- Closes the underside, the back and the strip below the drawers of a portable tool chest.
- Datum: x from the chest's centre, y rearward from mid-depth, z up from the bench.
- End panels wrap it from outside. They leave it x ±259.3, y ±108.3 and everything above z = 0.7. Their flanges reach in to x = ±225 below and behind.
- Two inner walls stand on the bottom, with faces at x = ±239.
- The lower drawer passes over the front strip at z = 22.
- The lid's hinge, 503 mm long, sits on the back's inner face at y = 107.6. Its pin is at z = 190, and its knuckles need the space above z = 187.5.
- Load: 25 kg of contents. When the chest is lifted by its lid, 165 N hangs on the hinge.
- Damp vans and workshops; 50,000 a year.

One blank can make all three faces, which saves two long joints. I take DC01 sheet, 0.7 mm: the hinge's 165 N spreads over 503 mm, only 0.33 N per millimetre.

- **Width:** 516 mm, which leaves 1.3 mm to each end panel.
- **Front strip:** it rises to z = 20, 2 mm under the drawer, and turns inward by 14 mm to stiffen its edge. That flange is cut back to x = ±238.8, so it fits between the inner walls.
- **Back:** it stops at z = 187.5 and lets the hinge's knuckles pass.
- **Joints:** bottom and back lie flat against the end panels' flanges, ready for spot welds.

A progressive die trims the blank and forms the front strip. The back, almost 190 mm high, is folded afterwards on the brake. Powder coat follows welding, so the weld marks are covered too.

CAD program (CadQuery, mm):

```python
"""Shell. Sill, bottom and back."""

import cadquery as cq

X, Y = 260, 109                                   # half width, half depth
SEAM = 190
OPENING = 239
SILL = 20
T = 0.7                                           # panel sheet, and the inside radius of its bends
FACE = Y - T                                      # sill and back lie behind the flanges of the end panels
CORNER = 2
LAP = 14
HINGE_GAP = 2.5
BEND = 2 * T                                      # outside radius of the bends

sheet = (
    cq.Workplane("YZ")
    # outside face, from the sill's lip to the top of the back
    .moveTo(LAP - FACE, SILL)
    .lineTo(BEND - FACE, SILL)
    .tangentArcPoint((-BEND, -BEND))
    .lineTo(-FACE, T + BEND)
    .tangentArcPoint((BEND, -BEND))
    .lineTo(FACE - BEND, T)
    .tangentArcPoint((BEND, BEND))
    .lineTo(FACE, SEAM - HINGE_GAP)
    # inside face, back to the lip
    .lineTo(FACE - T, SEAM - HINGE_GAP)
    .lineTo(FACE - T, T + BEND)
    .tangentArcPoint((-T, -T))
    .lineTo(BEND - FACE, 2 * T)
    .tangentArcPoint((-T, T))
    .lineTo(T - FACE, SILL - BEND)
    .tangentArcPoint((T, T))
    .lineTo(LAP - FACE, SILL - T)
    .close()
    .extrude(X - CORNER, both=True)
)

# the sill's top lies between the inner walls
inner = OPENING - 0.2
notches = (
    cq.Workplane("XY", origin=(0, 0, SILL - CORNER))
    .pushPoints([(side * (inner + X) / 2, -Y / 2) for side in (-1, 1)])
    .rect(X - inner, Y)
    .extrude(CORNER)
)

result = sheet.cut(notches)
```
